When a pipette's plunger reaches the end of the dose, the thumb must feel a clear step, then be able to push on and blow out the last drop. A sprung seat gives that step. Heights count from the fixed floor beneath it.

- Above: a lip with an 8.9 mm opening holds the seat down. Its underside is at 15.5, adjustable by ±1 mm.
- The plunger's 7 mm clip lands on the seat through that opening. The rod, a hexagon 4.6 mm over its corners, passes through the seat.
- Spring, standing on the floor: 11 mm outside, 1 mm wire, 20.5 mm free, 1.94 N/mm.
- Blow-out travel: 3 mm in mid-setting, ending firmly on the floor.
- The thumb already needs 10.3 N at the lip. The force must rise at least 1.5 times, and stay under 35 N.
- Bore round the seat: 13.0 mm.
- Rough use: 50 N.
- Repeated steam at 121 °C.
- 10,000 a year.

The end of the dose must not drift, so the face that rests against the lip is also the face that the plunger's clip lands on. The seat's own thickness then adds no error to the first stop.

It is a flanged tube, 12.5 mm long. Under the lip it hangs 15.5 − 12.5 = 3 mm above the floor, which is the blow-out travel in mid-setting. The 2 mm flange holds the spring at 13.5 mm, with a preload of (20.5 − 13.5) × 1.94 = 13.6 N. The thumb's force jumps from 10.3 to 24 N, or 2.3 times.

At the end the tube itself stands on the floor, so a 50 N push does not crush the spring: 50 / 34 mm² = 1.5 MPa. The tube is 8.6 mm across at the flange and guides the spring's 9 mm inside. Its bore, 5.2 mm narrowing to 4.9, clears the rod.

Glass-filled PPS, injection moulded, stays stiff in the autoclave under the constant spring load. A small flat on the flange keeps the gate's stub off the surrounding bore.

CAD program (CadQuery, mm):

```python
"""Blow-out seat. Its origin lies at the tube's lower end, 3 mm above the floor in mid-setting.

FIRST_STOP (the lip's underside) and SECOND_STOP (the floor) count from a level 10.5 mm below the floor.
"""

from math import radians, tan
import cadquery as cq

DRAFT = 0.6
BLOW_OUT = 3
ROD_HOLE = 5.2
SECOND_STOP = 10.5
FIRST_STOP, SEAT_D, SEAT_T, SEAT_FLAT = 26, 12.6, 2, 5.7


def lean(length, taper=DRAFT):
    """What a drafted wall moves in over this length."""
    return abs(length) * tan(radians(taper))


top = FIRST_STOP - SECOND_STOP - BLOW_OUT
seat = top - SEAT_T

result = (
    cq.Workplane("XZ")
    .polyline([
        (ROD_HOLE / 2, 0),
        (8.6 / 2 - lean(seat), 0),
        (8.6 / 2, seat),
        (SEAT_D / 2, seat),
        (SEAT_D / 2 - lean(SEAT_T), top),
        (ROD_HOLE / 2 - lean(top), top),
    ])
    .close()
    .revolve(360, (0, 0, 0), (0, 1, 0))
    .cut(  # keeps the gate's stub off the surrounding bore
        cq.Workplane("XY", origin=(SEAT_FLAT + 1, 0, seat))
        .box(2, 10, SEAT_T, centered=(True, True, False))
    )
)
```
